Inside a robot arm this housing holds an upright countershaft between two belt stages. It stands in a floor recess 52 × 100.4 mm with 11 mm corners, on four M5 screws at (±13, ±41) mm from the shaft's axis when centred, and must slide ±3 mm along x to tighten a belt. Two 6202 bearings (15 × 35 × 11 mm) go in from above, 25 mm apart, kept by a 35 × 1.5 mm bore circlip. Below, a belt pulls 420 N at 18 mm under the housing's foot. Above, a bell-shaped pulley of Ø52 bore hangs round it from 55 mm height down to 6 mm. Two M4 posts at (0, ±43) stand on it and carry a 3.2 N m brake. The interior is dry; 500 a year.

The bell leaves a ring of space round the bearings, so the housing is a slim barrel on a thin foot. The barrel is Ø44 and 53.5 mm high: 4 mm clear of the bell all round, with 4.5 mm of wall at the bearings.

The lower belt overhangs the lower bearing by 25.5 mm, and the bearings' centres are 36 mm apart. The lower one carries 420 × 61.5 / 36 = 720 N, modest for a 6202.

I mill it from a block of 6061-T6. One bore from above takes both bearings, down to a 2 mm lip, so they line up by themselves. The circlip groove is cut in the same set-up.

The foot is 46 × 100 × 5 mm. It fills the recess across, which guides it, and leaves 3 mm at each end. Slots 6 mm wide let it slide on its four screws. The posts' screws are countersunk from below, flush with the foot.

The model, in OpenSCAD:

```openscad
// Counter housing.

$fn = 96;
eps = 0.01;

CLEAR_M4 = 4.5;
LEAD_IN = 0.5;

function corners(half_x, half_y, x = 0, y = 0) =
    [for (s = [[1, 1], [-1, 1], [-1, -1], [1, -1]]) [x + s[0] * half_x, y + s[1] * half_y]];

SLOT_W = 6;
TRAVEL = 3;
HOUSING_L = 46;
HOUSING_W = 100;
HOUSING_T = 5;
HOUSING_CORNER = 11;
HOUSING_SLOTS = corners(13, 41);
HOUSING_D = 44;
HOUSING_H = 53.5;
HOUSING_LIP = 2;
HOUSING_LIP_D = 30;
BEARING_D = 35;
BEARING_W = 11;
BEARING_GAP = 25;
SEAT_PLAY = 0.02;
CLIP_GROOVE_D = 37;
CLIP_GROOVE_W = 1.6;
CLIP_Z = HOUSING_LIP + 2 * BEARING_W + BEARING_GAP;
BRAKE_POSTS = [[0, -43], [0, 43]];

module rounded_rectangle(l, w, r) {
    offset(r = r) square([l - 2 * r, w - 2 * r], center = true);
}

module slot(travel, w) {
    hull()
        for (x = [-travel, travel])
            translate([x, 0]) circle(d = w);
}

// A bore with a lead-in, down from z = 0.
module seat(d, depth) {
    r = d / 2;
    rotate_extrude()
        polygon([
            [0, eps],
            [r + LEAD_IN + eps, eps],
            [r, -LEAD_IN],
            [r, -depth],
            [0, -depth]
        ]);
}

// For ISO 10642 heads.
function countersink_d(m) = round((2.24 * m + 0.2) * 10) / 10;

// Opens downwards at z = 0.
module countersink(m) {
    r = countersink_d(m) / 2;
    translate([0, 0, -eps]) cylinder(h = r + eps, r1 = r + eps, r2 = 0);
}

module housing() {
    difference() {
        union() {
            linear_extrude(HOUSING_T)
                difference() {
                    rounded_rectangle(HOUSING_L, HOUSING_W, HOUSING_CORNER);
                    for (p = HOUSING_SLOTS)
                        translate(p) slot(TRAVEL, SLOT_W);
                }
            cylinder(h = HOUSING_H, d = HOUSING_D);
        }

        translate([0, 0, HOUSING_H])
            seat(BEARING_D + SEAT_PLAY, HOUSING_H - HOUSING_LIP);
        translate([0, 0, -eps])
            cylinder(h = HOUSING_LIP + 2 * eps, d = HOUSING_LIP_D);
        translate([0, 0, CLIP_Z])
            cylinder(h = CLIP_GROOVE_W, d = CLIP_GROOVE_D);

        for (p = BRAKE_POSTS)
            translate(p) {
                translate([0, 0, -eps])
                    cylinder(h = HOUSING_T + 2 * eps, d = CLEAR_M4);
                countersink(4);
            }
    }
}

housing();
```
